The fixed axle of a hub motor is clamped up under an aluminium arm. This part lies between the two and passes the clamping force on.

Origin: on the axle's centre line, in the middle of the clamp; x along the axle, y across it.

- The axle's upper flat lies 7 mm above the origin and is 7.7 mm wide. The arm's flat underside lies 15 mm above it.
- Four M6 screws run from the arm to a clamp block below, at x = ±9, y = ±15. Tightened to 4 N m, they press with about 13 kN together. The block's top lies 6.6 mm above the origin, 0.4 mm below the axle's flat, so all of this force goes through the axle.
- Two 5 mm dowels at x = 0, y = ±15 locate the block to the arm, and pass through.
- The motor turns the axle with up to 12 N m, either way.
- A brake housing starts at x = 24.
- Indoor use; 40 a year.

The axle presses on a strip only 7.7 mm wide, and the motor's torque tries to rock it there. Over 36 mm of length, 13,000 / (36 x 7.7) gives 47 MPa, and 12 N m raises one edge to about 80. Mild steel takes that without a dent and spreads it before it reaches the aluminium arm.

The part is a flat plate, 8 mm thick, which just fills the height between flat and arm. I cut it by laser, drill its holes and have it zinc plated. Its outline is 36 x 46 mm with 3 mm corners. That leaves 4.7 mm of metal outside the screw holes and 6 mm to the brake housing.

The screws get 6.6 mm holes. The dowels get 5.5 mm, so they pass freely: they align the parts above and below, and a third fitted hole between would only fight them.

CAD program (CadQuery, mm):

```python
"""Axle cap. Its underside is on z = 0 here, which lies 7 mm above the axle's centre line."""

import cadquery as cq

SIDES = (1, -1)
CARRIER = (36, 46, 24)
CAP = (*CARRIER[:2], 8)
CAP_HOLES, CAP_DOWELS = [(x, y) for x in (-9, 9) for y in (-15, 15)], [(0, s * 15) for s in SIDES]
CLEAR = {2: 2.4, 3: 3.4, 4: 4.5, 5: 5.5, 6: 6.6, 8: 9}

cap = (
    cq.Workplane("XY")
    .box(*CAP, centered=(True, True, False))
    .edges("|Z")
    .fillet(3)
)
cap = cap.cut(cq.Workplane("XY").pushPoints(CAP_HOLES).circle(CLEAR[6] / 2).extrude(CAP[2]))
cap = cap.cut(cq.Workplane("XY").pushPoints(CAP_DOWELS).circle(CLEAR[5] / 2).extrude(CAP[2]))

result = cap
```
